At each end of a carriage, 4 mm balls must turn from loaded races into return bores. This part turns them and distributes grease. x = 0 is the carriage's end face; y is from the middle, z from the rail's underside.

- Carriage: races at y ±22.5 and 4.4 mm returns at y ±13.5, all at z 14.75 and 20.05. M3 threads at y ±15, z 26; 3 mm holes at y ±7.5, z 14.5.
- Rail: channel 46 wide, floor z 11, top z 23. Behind each race is a 1.2 mm slot, to y ±25.6.
- Inner turn guides: half spools, 2.8 mm radius, 9.7 high, centred at y ±18, z 17.4, with a 2 × 1 × 1 lug on top.
- Ball-retaining wires: 0.6 mm, along the rail's slots at y ±25.1, then across the cap at x 9.6, hooked at y ±10.5. A plate covers them.
- Screw: 15 mm, z 25.
- Grease nipple: M6×0.75, 12 long, on one flank at z 35.5.

Both ends take the same part: 6,000 a year.

Balls slide round the turn, so I choose acetal, which is slippery and moulds accurately. Each turn is a half circle of 4.5 mm radius in a 4.4 mm channel. It reaches 6.7 mm deep, and a 10 mm thick cap leaves a floor behind it and room for the wires' 0.7 mm slots.

The critical spot is where a ball leaves the rail's race. A scoop carries the turn's wall into the race and ends in a 0.8 mm beak in the rail's slot. The tip therefore lies at the very edge of the balls' path, at y 24.51 against their 24.5. The pegs' 0.05 mm play can bring it 0.04 mm inside, but a ball then meets it at 12°, flatter than the 17° at which it meets the turn's wall, and rides over it.

Two pegs fit the carriage's 3 mm holes and line up the turns. Grease ducts are sunk into the inner face, where the mould forms them freely, and the duct to the screw is narrower so that the guide gets its share. Both flanks have a threaded port, but only one opens into the ducts, so the other can stand empty.

Hollows in the outer face keep the walls even. The ports are moulded by slides and then tapped.

The model, in build123d:

```python
"""End cap. Turns the guide rows round and leads the grease to guide and screw."""

from build123d import *

CLEARANCE_D = {2.5: 2.9, 3: 3.4, 4: 4.5, 5: 5.5}
EDGE = 0.5
RACE_Y, RACE_Z, ROW_PITCH = 22.5, 17.4, 5.3
TURN_R = 4.5
RETURN_D = 4.4
TURN_Y = RACE_Y - TURN_R
WIRE_D, WIRE_Y, WIRE_BEND_R, HOOK_Y, HOOK_L = 0.6, 25.1, 1.2, 10.5, 3  # ball retainer
WIRE_SLOT_W = 1.2
AXIS_Z = 25
SLIDER_L, SLIDER_W, SLIDER_Z0, SLIDER_CHAMFER = 60, 44, 11.5, 0.5
PEG_Y = 7.5
PEG_Z = 14.5
PEG_D = 2.9
PEG_L = 2.5
CAP_T = 10
STACK_TOP_Z, STACK_TOP_W, STACK_STEP_Z, STACK_CHAMFER = 40.5, 38, 30, 1.2
STACK_BORE_D = 16.4
STACK_SCREW_Y = 15
STACK_SCREW_Z = 26
STACK_M = 3
MOULD_DRAFT, CORE_DRAFT = 0.5, 1
GATE_ROOM = 0.7  # between a gate and its seat, for a vestige of up to 0.5
PORT_Z, PORT_M, PORT_PITCH, PORT_THREAD, PORT_H = 35.5, 6, 0.75, 13.2, 14.5  # M6x0.75 grease ports, their depth
DUCT_Y, DUCT_Z, DUCT_W, DUCT_H = 11.5, 38, 1.5, 1  # grease ducts
THROTTLE_W, THROTTLE_H = 1, 0.5  # narrows the short duct to the screw, so that the guides get their share
SCOOP_D, SCOOP_X = 3.5, 3.2  # carries the turn's wall into the rail's race
BEAK_W, BEAK_X = 0.8, 1.6  # runs the scoop out into the rail's slot, so that its tip lies at the edge of the balls' path
GUIDE_R, GUIDE_L, GUIDE_PLAY = 2.8, ROW_PITCH + RETURN_D, 0.1
LUG_W, LUG_T, LUG_L, LUG_PLAY = 2, 1, 1, 0.2  # the return guide's gate lug, and its play in the cap's notch
MOULD_WALL, CORE_R, CORE_FLOOR_R, CAP_CORE_H = 1.5, 0.5, 0.4, 7.8
CAP_CORES = [  # outlines on one side of the middle
    [(0, 13), (8, 13), (8, 18), (0, 18)],
    [(0, 31.5), (3, 31.5), (3, 38.8), (0, 38.8)],
    [(8, 23.5), (12, 23.5), (12, 29), (17.5, 29), (17.5, 31.2), (10.5, 31.2), (10.5, 30), (8, 30)],
    [(18.2, 23.8), (20.5, 23.8), (20.5, 27.6), (18.2, 27.6)]]
HOOK_SLOT_H = 0.7
PLATE_WAIST_Z = 26
CAP_X = SLIDER_L / 2
PLATE_X = CAP_X + CAP_T
WIRE_X = PLATE_X - HOOK_SLOT_H + WIRE_D / 2
SIDES = (1, -1)
ROWS_Z = [RACE_Z + row * ROW_PITCH / 2 for row in SIDES]
RACES = [(s * RACE_Y, z) for s in SIDES for z in ROWS_Z]
PEGS = [(s * PEG_Y, PEG_Z) for s in SIDES]
STACK_SCREWS = [(s * STACK_SCREW_Y, STACK_SCREW_Z) for s in SIDES]
ON_BASE = (Align.CENTER, Align.MIN)
STANDING = (Align.CENTER, Align.CENTER, Align.MIN)


def symmetric(half):
    """A whole outline from its right half, listed from the bottom up."""
    return [*half, *((-y, z) for y, z in reversed(half))]


def facing(point, normal):
    """A place on a face, with z pointing out of the piece."""
    return Plane(origin=point, z_dir=normal).location


def stack_corners(waist=0, heel=SLIDER_CHAMFER):
    """The outline that cap, plate, lubricator and seal share; waist narrows it inside the rail, and heel cuts its lower corners."""
    flank, neck = SLIDER_W / 2, STACK_TOP_W / 2
    step_in = [(flank - waist, PLATE_WAIST_Z - waist), (flank, PLATE_WAIST_Z)] if waist else []
    return symmetric([
        (flank - waist - heel, SLIDER_Z0), (flank - waist, SLIDER_Z0 + heel), *step_in,
        (flank, STACK_STEP_Z - STACK_CHAMFER), (flank - STACK_CHAMFER, STACK_STEP_Z), (neck + EDGE, STACK_STEP_Z), (neck, STACK_STEP_Z + EDGE),
        (neck, STACK_TOP_Z - STACK_CHAMFER), (neck - STACK_CHAMFER, STACK_TOP_Z)])


def coring(halves, face_x, depth):
    """Drafted hollows in the outer face of a moulding, which leave a wall round its bore."""
    with BuildPart() as hollows:
        with BuildSketch(Plane.YZ.offset(face_x - depth)) as floors:
            for half in halves:
                Polygon(*half, align=None)
            mirror(about=Plane.YZ)
            with Locations((0, AXIS_Z)):
                Circle(STACK_BORE_D / 2 + MOULD_WALL, mode=Mode.SUBTRACT)
            fillet(floors.vertices(), CORE_R)
        extrude(amount=depth + 1, taper=-CORE_DRAFT)
        fillet(hollows.edges().group_by(Axis.X)[0], CORE_FLOOR_R)
    return hollows.part


def port_core(side, length):
    """The pin that moulds a grease port at its tap drill's size."""
    with BuildPart() as core:
        with Locations(facing((CAP_T / 2, side * (STACK_TOP_W / 2 - PORT_H), PORT_Z), (0, side, 0))):
            Cylinder((PORT_M - PORT_PITCH) / 2, length, align=STANDING)
    return core.part


def cap_ways():
    """What is sunk into the end cap's inner face: ball turns, return guide seats and grease ducts"""
    with BuildPart() as ways:
        for side in SIDES:
            with BuildSketch(Plane((0, side * TURN_Y, RACE_Z), x_dir=(0, -1, 0), z_dir=(-1, 0, 0))):
                with GridLocations(0, ROW_PITCH, 1, 2):
                    Rectangle(TURN_R, RETURN_D, align=(Align.MIN, Align.CENTER))
                    with Locations((TURN_R, 0)):
                        Circle(RETURN_D / 2)
                Rectangle(GUIDE_R + GUIDE_PLAY, GUIDE_L + 2 * GUIDE_PLAY, align=(Align.MIN, Align.CENTER))
            revolve(axis=Axis((0, side * TURN_Y, 0), (0, 0, 1)), revolution_arc=180)
        # Notches for the guides' lugs and their gates
        with BuildSketch(Plane.YZ):
            with Locations(*[(s * TURN_Y, RACE_Z + GUIDE_L / 2) for s in SIDES]):
                Rectangle(LUG_W + 2 * LUG_PLAY, LUG_L + GATE_ROOM, align=ON_BASE)
        extrude(amount=LUG_T + LUG_PLAY)
        with BuildSketch(Plane.YZ):
            with Locations((0, DUCT_Z)):
                Rectangle(2 * DUCT_Y + DUCT_W, DUCT_W)
            with Locations(*[(s * DUCT_Y, min(ROWS_Z)) for s in SIDES]):
                Rectangle(DUCT_W, DUCT_Z - min(ROWS_Z), align=ON_BASE)
        extrude(amount=DUCT_H)
        with BuildSketch(Plane.YZ):
            with Locations((0, AXIS_Z)):
                Rectangle(THROTTLE_W, DUCT_Z - AXIS_Z, align=ON_BASE)
        extrude(amount=THROTTLE_H)
        # Only the nipple's port opens into the ducts; the spare port is blind
        with BuildSketch(Plane.YZ):
            with Locations((STACK_TOP_W / 2 - PORT_H + DUCT_W, PORT_Z)):
                Rectangle(DUCT_W, DUCT_Z - PORT_Z, align=ON_BASE)
        extrude(amount=CAP_T / 2)
    return ways.part


def cap_moulding():
    """The end cap before its ports are tapped."""
    with BuildPart() as cap:
        with BuildSketch(Plane.YZ):
            Polygon(*stack_corners(), align=None)
        extrude(amount=CAP_T, taper=MOULD_DRAFT)
        with BuildSketch(Plane.YZ.offset(SCOOP_X)):
            with Locations(*RACES):
                Circle(SCOOP_D / 2)
        extrude(amount=CAP_T - SCOOP_X, taper=MOULD_DRAFT)
        # The beaks; the retainers lie on their backs
        with BuildSketch(Plane.YZ.offset(BEAK_X)):
            with Locations(*[(0, z) for z in ROWS_Z]):
                Rectangle(2 * WIRE_Y - WIRE_D, BEAK_W)
        extrude(amount=WIRE_X - WIRE_BEND_R - CAP_X - BEAK_X)
        with BuildSketch(Plane.YZ):
            with Locations(*PEGS):
                Circle(PEG_D / 2)
        extrude(amount=-PEG_L)
        chamfer(cap.edges().group_by(Axis.X)[0], EDGE)
        add(cap_ways(), mode=Mode.SUBTRACT)
        with BuildSketch(Plane.YZ):
            with Locations((0, AXIS_Z)):
                Circle(STACK_BORE_D / 2)
            with Locations(*STACK_SCREWS):
                Circle(CLEARANCE_D[STACK_M] / 2)
        extrude(amount=CAP_T + 1, taper=-CORE_DRAFT, mode=Mode.SUBTRACT)
        add(coring(CAP_CORES, CAP_T, CAP_CORE_H), mode=Mode.SUBTRACT)
        # Slots and eyes for the retainers' hooks
        for side in SIDES:
            for z in ROWS_Z:
                with BuildSketch(Plane.XY.offset(z)) as slot:
                    floor, bend, back = CAP_T - HOOK_SLOT_H, WIRE_X - WIRE_BEND_R - CAP_X, WIRE_Y - WIRE_D / 2
                    with BuildLine():
                        Polyline((bend, side * back), (CAP_T, side * back), (CAP_T, side * HOOK_Y), (floor, side * HOOK_Y), (floor, side * (back + bend - floor)))
                        RadiusArc((floor, side * (back + bend - floor)), (bend, side * back), side * (bend - floor))
                    make_face()
                extrude(slot.sketch, amount=WIRE_SLOT_W / 2, both=True, mode=Mode.SUBTRACT)
                with Locations(facing((CAP_T, side * HOOK_Y, z), (1, 0, 0))):
                    CounterSinkHole(WIRE_SLOT_W / 2, WIRE_SLOT_W / 2 + WIRE_BEND_R, HOOK_L + HOOK_SLOT_H, 90)
            add(port_core(side, PORT_H), mode=Mode.SUBTRACT)
    return cap.part


with BuildPart() as cap:
    add(cap_moulding())
    with Locations(*[facing((CAP_T / 2, s * STACK_TOP_W / 2, PORT_Z), (0, s, 0)) for s in SIDES]):
        Hole(PORT_M / 2, PORT_THREAD)

result = cap.part
```
